Inside the sealed box of a pool robot, a Hall sensor must sit right at the top of a hollow finger in the box's cover, where a magnet in the start button comes close to it. We need the part that keeps it up there.

Datum: the cover's underside, on the finger's axis. The finger's bore is 59 mm deep and narrows from 13.4 to 12.2 mm. The sensor is a barrel 12 mm across and 20 mm long, weighing 5 g. Its three leads, each 1.2 mm thick, leave the middle of its lower end in a row and run down the bore. A boss in the cover, 19 mm to one side, square to that row, takes a 3.5 mm screw from below.

A gearmotor passes 7 mm under the cover. A lithium pack shares the box. 40,000 a year.

The sensor only needs propping: the bore already guides it sideways. A blade 39 mm high reaches up the bore and holds the barrel against the finger's end (59 less 20).

The blade stands 3.5 mm off the axis, toward the screw. It is 2.6 mm thick at its foot, so the leads run down past it with about 1.6 mm to spare. The foot also starts 2 mm off the axis and leaves their way out open.

The foot is a strip 8 mm wide and 2 mm thick, with a 3.9 mm hole over the boss. With a screw head of about 3 mm, it takes 5 of the 7 mm above the gearmotor.

It is injection moulded in flame-retardant ABS, because it shares a closed box with a lithium pack. The blade tapers 0.6° a side, and the mould parts under the foot, without slides.

The model, in CadQuery:

```python
"""Sensor holder. Its foot lies under the box's cover at z = 0; its blade props the sensor up in the finger, beside the leads."""

import cadquery as cq

DRAFT = 1
FINE_DRAFT = 0.6
CLEAR = {2.9: 3.3, 3.5: 3.9, 4.2: 4.6}
BOX_TOP = 115
FINGER_TOP = 176
SENSOR_L = 20
HOLDER_T = 2
HOLDER_REACH = 19
SENSOR_TOP = FINGER_TOP - 2

outline = cq.Sketch().rect(8, HOLDER_REACH + 2).vertices().fillet(1).reset()
foot = (
    cq.Workplane("XY", origin=(0, HOLDER_REACH / 2 + 3, -HOLDER_T))
    .placeSketch(outline)
    .extrude(HOLDER_T, taper=DRAFT)
)
blade = (
    cq.Workplane("XY", origin=(0, 3.5, 0))
    .rect(6, 2.6)
    .extrude(SENSOR_TOP - SENSOR_L - BOX_TOP, taper=FINE_DRAFT)
)
screw_hole = (
    cq.Workplane("XY", origin=(0, HOLDER_REACH, -HOLDER_T))
    .circle(CLEAR[3.5] / 2)
    .extrude(HOLDER_T)
)

result = foot.union(blade).cut(screw_hole)
```
